- Small lug inside a furnace heater's sheet-metal shell. Most of them hold the shell's end covers, which come off for service; a few hold a cable tie or an M4 earth screw.
- Shell: 1 mm stainless wall. The lug lies flat on its inner face.
- End cover: 1 mm sheet, its inner face square to the wall and 20 mm beyond the wall's end. Its skirt bridges that gap on the outside and rests on the shell's edge. Its M4 screws stand 11 mm in from the wall's inner face.
- Load: a cover weighs about 6 N and hangs on four lugs. Pushes on the cover go through its skirt.
- Air rises past from a casing that may reach 380 °C.
- The cover's screw is driven from outside, with no access behind.
- 840 a year.

The lug must reach past the shell's end and offer a thread that can't be held from behind. A plain angle does this: a strip of 304, 16 mm wide and 2 mm thick, cut by laser and bent once. It is the same steel as the shell, so it can be spot welded to it, and it stands heat that would ruin a plastic insert.

The long leg is 44 mm. Of this, 20 mm bridges the gap to the cover and 24 mm overlaps the wall for the welds.

The short leg is 18 mm and lies against the cover's inner face, so the screw squeezes sheet on sheet and doesn't bend the leg. Its M4 thread sits 11 mm from the wall. In 2 mm of steel it has 2 / 0.7 = 2.9 turns, plenty for a quarter of a 6 N cover; 1 mm would leave barely one and a half. The same thread takes an earth screw.

The model, in OpenSCAD:

```openscad
// Cover cleat.
// Spot welded inside the shell, on x = 0; an end cover lies on z = 0.

$fn = 96;

angle_t = 2;
cleat_in = 11;
cleat_legs = [44, 18];
cleat_w = 16;
eps = 0.01;

// Points of a quarter arc, from one angle to another.
function arc(centre, r, from, to, steps = $fn / 4) =
    [for (i = [0 : steps])
        let (a = from + (to - from) * i / steps)
        centre + r * [cos(a), sin(a)]];

// Sheet folded square at an inside radius of one thickness.
// The outer faces lie on the axes, the legs run down and to the left.
module folded(legs, t) {
    bend = [-2 * t, -2 * t];
    polygon(concat(
        [[0, -legs[0]]],
        arc(bend, 2 * t, 0, 90),
        [[-legs[1], 0], [-legs[1], -t]],
        arc(bend, t, 90, 0),
        [[-t, -legs[0]]]
    ));
}

module cover_cleat() {
    difference() {
        rotate([90, 0, 0])
            linear_extrude(height = cleat_w, center = true)
                folded(cleat_legs, angle_t);
        translate([-cleat_in, 0, -angle_t - eps])
            cylinder(d = 4, h = angle_t + 2 * eps);
    }
}

cover_cleat();
```
